- Job: lifts a servo motor's power socket off the housing, shelters the slack of its four leads, and connects the socket's metal shell to the housing as earth.
- Datum: the housing's flat top, and the centre of the screw pattern.
- Housing: flat 39 wide; four M3 threads 31 apart both ways; three leads come up through a 14 mm hole, 6 mm behind the centre; the fourth, the earth lead, starts at an M4 screw 5.5 mm in front of the centre and 8 mm to its left, seen from the shaft's end, which stands 4.4 mm high with its lug.
- Socket: flange 38 square with the same screw pattern; its tail is 26 across, and its pins reach 8 below the flange.
- Seals: a 1 mm rubber gasket at each end, to be squeezed to 0.8.
- Screws: M3, passing from the socket into the housing, with a soft copper sealing washer under each head.
- Load: a hand pulling on the plug. Dust and hose-down, IP65.
- 10,000 a year.

Rubber gaskets at both ends would leave only the screws to earth the socket, and let them squeeze the rubber by any amount. One feature deals with both: a 5 mm boss round each screw that stands 0.8 mm out of either end. The bosses meet bare metal through the gaskets, stop the squeeze at 20% and carry the earth.

The body is 39 mm square at its foot and 21 mm high, so with its bosses it holds the socket's flange 22.6 mm above the housing. The pins take 8 mm of that, which leaves 14.6 mm (10.2 mm over the earth screw) for the leads to loop, so that the socket can be lifted for soldering.

It is die-cast in A380. The outside has 1.2° of draft; the well is 29 mm wide at the top and opens downward by 2.5° a side, which leaves walls of 4 to 5 mm. The well's corners stay solid for the four 3.4 mm screw holes.

The part in OpenSCAD (millimetres):

```openscad
// Pedestal. z = 0 is the body's foot, 0.8 above the housing's flat top.

$fn = 96;

SOCKET_PITCH = 31;
PEDESTAL = 39;
PEDESTAL_H = 21;
WELL = 29;
GASKET_FITTED = 0.8;
EARTH_BOSS_D = 5;
CLEAR = 3.4; // M3
eps = 0.01;

function square_of(pitch) =
    [for (s = [[-1, -1], [1, -1], [1, 1], [-1, 1]]) s * pitch / 2];

// A square block with round corners, its sides drafted inwards by taper degrees.
module pad(w, r, h, taper) {
    hull()
        for (p = square_of(w - 2 * r))
            translate(p)
                cylinder(h = h, r1 = r, r2 = r - h * tan(taper));
}

// The opening under a large socket: a square whose corners are left for the screws.
// It widens downwards from its size at the pedestal's top.
module well(r = 4, taper = 2.5) {
    a = WELL / 2;
    b = WELL / 2 - 3.5;
    // centres of the corner arcs
    u = a - r;
    v = b - r * tan(22.5);
    translate([0, 0, -eps])
        hull()
            for (x = [-1, 1], y = [-1, 1], c = [[u, v], [v, u]])
                translate([x * c[0], y * c[1]])
                    cylinder(h = PEDESTAL_H + 2 * eps,
                             r1 = r + (PEDESTAL_H + eps) * tan(taper),
                             r2 = r - eps * tan(taper));
}

// Its bosses stop the gaskets' squeeze. They and their seats are bare of paint, and earth it and the socket's shell on the housing.
module pedestal_casting() {
    difference() {
        pad(PEDESTAL, 3, PEDESTAL_H, 1.2);
        well();
    }
    for (p = square_of(SOCKET_PITCH))
        translate([p[0], p[1], -GASKET_FITTED])
            cylinder(h = PEDESTAL_H + 2 * GASKET_FITTED, d = EARTH_BOSS_D);
}

difference() {
    pedestal_casting();
    for (p = square_of(SOCKET_PITCH))
        translate([p[0], p[1], -GASKET_FITTED - eps])
            cylinder(h = PEDESTAL_H + 2 * GASKET_FITTED + 2 * eps, d = CLEAR);
}
```
